- Holds a 4.4 kg battery, 220 x 110 x 90 mm, on the chassis of a lobby robot. A technician slides it out to the left.
- Datum: chassis top under the battery's middle; x to the left, y back, z up.
- Threaded M4 holes in the chassis at (±98, ±18) and (128, 0).
- On the left the battery must pass over a ring edge at z = 7. It slides on two plastic runners, 20 wide and 8 high, at y = ±42.
- A hold-down strap, 24 wide and 2 thick, has its underside at z = 103. It hooks in at the right end, and its foot is screwed down at (128, 0).
- Room: a steel foot at y = -61; two pillars, at x = ±72, that reach in to y = 61; a contact block at y = 72; a deck overhead, whose screws reach down to z = 112.
- Shock: take 2 g forward or back, along y: 86 N.
- Dry, indoors. 60 needed a year.

The battery has to be held on three sides and leave by the fourth, so the tray is a channel open to the left. It is cut and folded from 2 mm 5052 aluminium, which bends tightly without cracking and needs no paint indoors.

The two long lips stand 0.3 mm off the battery and reach 26 mm up. With the runners on the floor, the battery lies at z = 10, clears the ring edge by 3 mm and sits 16 mm deep between the lips. If 86 N push on the top of one lip, its bend sees 86 x 25 / (213 x 2² / 6) = 15 MPa.

The right end is an upright 40 mm wide and 110 mm high. It stops the battery, and a 25 x 3 slot near its top takes the strap's hook. On the left a tongue of the floor runs out under the strap's foot, so one screw clamps both to the chassis.

A 160 x 50 window takes out floor that carries nothing; the runners stand outside it.

CAD program (FreeCAD, mm):

```python
"""Battery tray. A channel that is open to the left; its upright right end stops the battery, and has a slot for the strap's tongue."""

import math

import FreeCAD as App
import Part
from FreeCAD import Vector

CHASSIS_Z = 85
CHASSIS_T = 6
BATTERY = (220, 110, 90)
PAD_T = 3
RUNNER_H = 8
TRAY_LIP, TRAY_END_W, TRAY_WINDOW, TRAY_BOLTS = 22, 40, (160, 50), (196, 36)
STRAP_W = 24
STRAP_BOLT_X = 128
SHEET = 2  # thin steel and aluminium parts
FLOOR = CHASSIS_Z + CHASSIS_T  # top of the chassis plate
CLEAR = {2: 2.4, 2.5: 2.9, 3: 3.4, 4: 4.5, 5: 5.5, 6: 6.6}  # clearance holes
SIDES = (1, -1)  # the two signs of a mirrored pair


def sin(angle):
    return math.sin(math.radians(angle))


def cos(angle):
    return math.cos(math.radians(angle))


def grid(across, along):
    return [(i * across / 2, j * along / 2) for i in SIDES for j in SIDES]


def plate(x, length, width, radius=0):
    """Flat sheet from x onward, centred on y = 0, with its corners rounded to radius."""
    sheet = Part.makeBox(length, width, SHEET, Vector(x, -width / 2, 0))
    if radius:
        corners = [e for e in sheet.Edges if e.BoundBox.ZLength > SHEET / 2]
        sheet = sheet.makeFillet(radius, corners)
    return sheet


def bend(at, thickness, angle, leg, width):
    """A bend and its leg. at: the sheet's underside where the bend starts, x onward; the leg folds toward z."""
    radius = thickness
    centre = Vector(0, -width / 2, radius + thickness)

    def on_arc(r, a):
        return centre + Vector(sin(a), 0, -cos(a)) * r

    onward = Vector(cos(angle), 0, sin(angle)) * leg
    start, outer = on_arc(radius + thickness, 0), on_arc(radius + thickness, angle)
    inner, end = on_arc(radius, angle), on_arc(radius, 0)
    section = Part.Wire([
        Part.Arc(start, on_arc(radius + thickness, angle / 2), outer).toShape(),
        Part.makeLine(outer, outer + onward),
        Part.makeLine(outer + onward, inner + onward),
        Part.makeLine(inner + onward, inner),
        Part.Arc(inner, on_arc(radius, angle / 2), end).toShape(),
        Part.makeLine(end, start),
    ])
    return Part.Face(section).extrude(Vector(0, width, 0)).transformed(at.toMatrix())


BATTERY_Z = FLOOR + SHEET + RUNNER_H
STRAP_END, STRAP_Z, TRAY_HALF = STRAP_BOLT_X + 10, BATTERY_Z + BATTERY[2] + PAD_T, BATTERY[0] / 2 + 0.3 - SHEET

lip, slot = BATTERY[1] / 2 + 0.3 - SHEET, STRAP_Z + SHEET - FLOOR

piece = plate(-(TRAY_HALF - SHEET), 2 * (TRAY_HALF - SHEET), 2 * lip).multiFuse([
    plate(-TRAY_HALF, 2 * TRAY_HALF, TRAY_END_W),
    plate(0, STRAP_END, STRAP_W, 4),
]).removeSplitter()
piece = piece.cut(plate(-TRAY_WINDOW[0] / 2, *TRAY_WINDOW, 15))
for x, y in [(STRAP_BOLT_X, 0)] + grid(*TRAY_BOLTS):
    piece = piece.cut(Part.makeCylinder(CLEAR[4] / 2, SHEET, Vector(x, y, 0)))

bends = []
for side in SIDES:
    at = App.Placement(Vector(0, side * lip, 0), App.Rotation(Vector(0, 0, 1), side * 90))
    bends.append(bend(at, SHEET, 90, TRAY_LIP, 2 * (TRAY_HALF - SHEET)))
at = App.Placement(Vector(-TRAY_HALF, 0, 0), App.Rotation(Vector(0, 0, 1), 180))
bends.append(bend(at, SHEET, 90, slot + 1, TRAY_END_W))
piece = piece.multiFuse(bends).removeSplitter()

piece = piece.cut(Part.makeBox(6 * SHEET, STRAP_W + 1, SHEET + 1,
                               Vector(-TRAY_HALF - 3 * SHEET, -(STRAP_W + 1) / 2, slot - (SHEET + 1))))

result = piece
Part.show(result)
```
